Binocular users grip the objective barrels, stand the instrument on them and knock them on rails. Give the barrel a soft, non-slip outside that also guards its front edge.

Take z = 0 at the face of the body's cover, where the barrel comes out, and measure forward. The barrel is a plastic cone: 41.6 diameter at 0, 60.2 at 54, then 59.6 at its mouth at 66.5. It passes the cover through a 41.9 hole whose edge should not show. A ring is screwed into the mouth's 53 mm thread after your part is on, so that opening stays free. The foremost point of the glass is at 55.9. Expect sun, rain and hand grease. Your part will be glued to the barrel. Two per instrument, 100,000 a year.

Sun and rain point to EPDM, compression moulded as one thin skin that strips off its core. Hand grease is its weak side: fats and oils slowly swell and soften EPDM, so the sleeve should be wiped now and then with a damp, soapy cloth, not rinsed, as the gap round the barrel in the cover isn't sealed. The wall is 1.2 mm at the cover and 1.4 at the widest point. At z = 0 the outside is 44 mm across, so it hides the cover's 41.9 hole.

At the front a lip 3 mm thick turns in over the barrel's end. It takes the knocks and puts the rim 13.6 mm ahead of the glass. Its opening is 54 mm, which leaves the 53 mm thread free for the ring.

The lip also settles how the sleeve goes on. Pulled over from the barrel's narrow end, it is mainly the lip that has to stretch, from 54 to 60.2, or 11%. From the front, the 41.6 end would have to stretch 45%. The front edges are rounded 0.7, and the rim swells slightly behind them.

The part in FreeCAD (millimetres):

```python
"""Barrel sleeve. z = 0 at the cover's face, as in the brief, but forward is -Z."""

import math

import FreeCAD as App
import Part
from FreeCAD import Vector

MOUTH, LIP, CREASE, SKIN = -69.5, 3, -54, 1.2
ROOT_R, CREASE_R, RIM_R, LIP_R = 22, 31.5, 31, 27
BARREL_OUTSIDE = [(ROOT_R - SKIN, 0), (CREASE_R - SKIN - 0.2, CREASE), (RIM_R - SKIN, MOUTH + LIP)]
ROUND = 0.7

# bulged skin from the crease to the rim
crease = Vector(CREASE_R, 0, CREASE)
rim = Vector(RIM_R, 0, MOUTH)
chord = rim - crease
bulge = (crease + rim) * 0.5 + Vector(-chord.z, 0, chord.x).normalize() * 0.3
skin = Part.Circle(crease, bulge, rim)
centre, radius = skin.Center, skin.Radius

# round at the rim, tangent to the bulge and the mouth
rim_z = MOUTH + ROUND
rim_x = centre.x + math.sqrt((radius - ROUND) ** 2 - (rim_z - centre.z) ** 2)
rim_centre = Vector(rim_x, 0, rim_z)
outward = (rim_centre - centre).normalize()
rim_start = rim_centre + outward * ROUND
rim_mid = rim_centre + (outward + Vector(0, 0, -1)).normalize() * ROUND
rim_end = Vector(rim_x, 0, MOUTH)

# round at the lip
lip_start = Vector(LIP_R + ROUND, 0, MOUTH)
lip_mid = Vector(LIP_R + ROUND, 0, MOUTH + ROUND) + Vector(-1, 0, -1).normalize() * ROUND
lip_end = Vector(LIP_R, 0, MOUTH + ROUND)

points = [(LIP_R, MOUTH + LIP), *BARREL_OUTSIDE[::-1], (ROOT_R, 0), (CREASE_R, CREASE)]
barrel = Part.makePolygon([lip_end] + [Vector(r, 0, z) for r, z in points])

outline = Part.Wire(
    [
        Part.LineSegment(rim_end, lip_start).toShape(),
        Part.Arc(lip_start, lip_mid, lip_end).toShape(),
        *barrel.Edges,
        Part.Arc(crease, bulge, rim_start).toShape(),
        Part.Arc(rim_start, rim_mid, rim_end).toShape(),
    ]
)
half = Part.Face(outline)

sleeve = half.revolve(Vector(0, 0, 0), Vector(0, 0, 1), 360)

result = sleeve
Part.show(result)
```
